Close the top of a small gear case that drives a side brush of a robot vacuum, and carry its motor. Datum: the brush spindle's axis and the case's rim; x to the robot's left, y to its rear, z up.

- Rim outline: radius 12.7 mm about the spindle and both gear pins, 13.3 mm about the motor.
- Gear pins, 2 mm, ending at z = 0.4: A (−11.3, 6.5), B (−1.0, 14.5).
- Gear tops to be held down: A −5.5, B −2.3, spindle gear −8.5. B's teeth pass 2.65 mm from A's axis.
- Motor on top at (11.2, 10.1): boss 6.2 mm, two M2.5 threads 17 mm apart, on a line 70° from x.
- Two 2.9 mm screws pass through at (15, −9.7) and (−14.5, 23.8).
- Pins push sideways with 5 N; fitting a brush pushes the spindle gear up with 20 N.
- 200,000 a year.

One plate has to fix the motor against the gear pins, because their spacing sets the first mesh. I mould it in glass-filled PBT, which stays stiff and true beside a warm motor.

The plate is 1.6 mm thick and follows the case's rim, with an ear at each screw. A 6.3 mm hole centres the motor's boss, and two 2.8 mm holes take its screws.

Three stubs reach down and stop 0.2 mm above the gears. Those on A and B are 4.4 mm across and bored 2.02 mm to steady the pins. At A this size is bounded by B's teeth: 2.65 less 2.2 leaves about 0.4 mm. The bores end 0.5 mm into the plate, so the top stays closed against dust.

The third stub is 2.6 mm across and stands 6 mm from the spindle's axis, clear of the other two wheels. It takes the push of a brush being fitted: 20 N on 5.3 mm² is 4 MPa.

CAD program (build123d, mm):

```python
"""Right side lid, drawn on the robot's left and mirrored at the end.

The origin is the middle of the robot, on the floor: the finished lid has the brush spindle's axis at x = -100, y = -94.3 and the case's rim at z = 38.6.
"""

import math
from functools import cache
from build123d import *

SIDES = (1, -1)  # left, right


def step(start, length, angle):
    """The point that lies at this distance and angle from another."""
    return start[0] + length * math.cos(math.radians(angle)), start[1] + length * math.sin(math.radians(angle))


def heading(a, b):
    return math.degrees(math.atan2(b[1] - a[1], b[0] - a[0]))


def centres(a, b):
    """Centre distance of two gears."""
    return a[0] * (a[1] + b[1]) / 2


CASE_WALL = 1.6
DRAFT = 1
FINE_DRAFT = 0.6
RUN = 0.2
BIG_CLEAR = 3.3
GEAR_PIN = (2, 14)
PINION = (0.5, 12, 0.3)
SIDE_WHEEL = (0.5, 40, -0.3)
SIDE_MOTOR = (32, 19.5, 2, 7.5, 6.2, 17, 2.5)
BRUSH_AT = (100, -94.3)
SIDE_CENTRES = centres(PINION, SIDE_WHEEL)
SIDE_SECOND = step(BRUSH_AT, SIDE_CENTRES, 30)
SIDE_FIRST = step(SIDE_SECOND, SIDE_CENTRES, 142)
SIDE_MOTOR_AT, SIDE_MOTOR_TURN = step(SIDE_FIRST, SIDE_CENTRES, 200), 110
SIDE_SCREWS, SIDE_LOBE = [(85, -104), (114.5, -70.5)], 12.7
SIDE_FLOOR = 25
SIDE_LID = 38.6
SIDE_GEAR_Z, SIDE_RISE, SIDE_PINION_W, SIDE_WHEEL_W = 27.1, 3.2, 3.5, 2.5


def disc(at, radius):
    with BuildSketch() as sketch:
        with Locations(tuple(at[:2])):
            Circle(radius)
    return sketch.sketch


def lobes(circles, less=0):
    """Overlapping circles (centre, radius) as one sketch."""
    with BuildSketch() as sketch:
        for at, radius in circles:
            add(disc(at, radius - less))
    return sketch.sketch


def link(a, ra, b, rb):
    """Two circles and the straight flanks between them."""
    way, lean = heading(a, b), math.degrees(math.acos((ra - rb) / math.dist(a, b)))
    with BuildSketch() as sketch:
        with BuildLine():
            one = ThreePointArc(step(a, ra, way + lean), step(a, ra, way + 180), step(a, ra, way - lean))
            two = ThreePointArc(step(b, rb, way - lean), step(b, rb, way), step(b, rb, way + lean))
            Line(one @ 1, two @ 0)
            Line(two @ 1, one @ 0)
        make_face()
    return sketch.sketch


def prism(sketch, z0, z1, slope=DRAFT):
    """The sketch, laid at z0 and extruded to z1; its sides lean in by the slope on the way."""
    start = Plane((0, 0, z0), z_dir=(0, 0, 1 if z1 > z0 else -1))
    with BuildPart() as part:
        extrude(Pos(0, 0, z0) * sketch, abs(z1 - z0), dir=start.z_dir)
        if slope:
            draft([f for f in part.faces() if abs(f.normal_at().Z) < 0.01], start, slope)
    return part.part


def peg(at, d, z0, z1, slope=0):
    """A round of this diameter at z0, which narrows by the slope toward z1."""
    start, length = Plane((*at[:2], z0), z_dir=(0, 0, 1 if z1 > z0 else -1)), abs(z1 - z0)
    if slope:
        return Solid.make_cone(d / 2, d / 2 - length * math.tan(math.radians(slope)), length, start)
    return Solid.make_cylinder(d / 2, length, start)


def bosses(points, d, root, tip):
    return [peg(p, d, tip, root, -FINE_DRAFT) for p in points]


def holes(points, d, z0, z1):
    return [peg(p, d, z0, z1) for p in points]


def join(*features):
    add(list(features))


def cut(*features):
    add(list(features), mode=Mode.SUBTRACT)


def motor_screws(motor, at, turn):
    return [step(at, side * motor[5] / 2, turn) for side in SIDES]


def motor_seat(motor, at, turn, z0, z1):
    return [peg(at, motor[4] + 0.1, z0, z1), *holes(motor_screws(motor, at, turn), motor[6] + 0.3, z0, z1)]


SIDE_LOBES = [(BRUSH_AT, SIDE_LOBE), (SIDE_SECOND, SIDE_LOBE), (SIDE_FIRST, SIDE_LOBE), (SIDE_MOTOR_AT, SIDE_LOBE + 0.6)]


def side_plan():
    return lobes(SIDE_LOBES) + link(SIDE_SCREWS[0], 3.6, BRUSH_AT, 7) + link(SIDE_SCREWS[1], 3.6, SIDE_FIRST, 7)


@cache
def make_left_side_lid():
    """It carries the motor"""
    top, gear_top = SIDE_LID + CASE_WALL, SIDE_GEAR_Z + SIDE_PINION_W + SIDE_WHEEL_W + RUN
    with BuildPart() as lid:
        join(prism(side_plan(), SIDE_LID, top, 0))
        join(*bosses([SIDE_SECOND], 4.4, SIDE_LID, gear_top), *bosses([SIDE_FIRST], 4.4, SIDE_LID, gear_top + SIDE_RISE), *bosses([step(BRUSH_AT, 6, 235)], 2.6, SIDE_LID, SIDE_GEAR_Z + SIDE_RISE))
        cut(*holes([SIDE_FIRST, SIDE_SECOND], GEAR_PIN[0] + 0.02, SIDE_FLOOR, SIDE_FLOOR + GEAR_PIN[1] + 0.1), *holes(SIDE_SCREWS, BIG_CLEAR, SIDE_LID, top))
        cut(*motor_seat(SIDE_MOTOR, SIDE_MOTOR_AT, SIDE_MOTOR_TURN, SIDE_LID, top))
    return lid.part


part = make_left_side_lid()
plane = Plane.YZ

with BuildPart() as other:
    add(part)
    mirror(about=plane, mode=Mode.REPLACE)

result = other.part
```
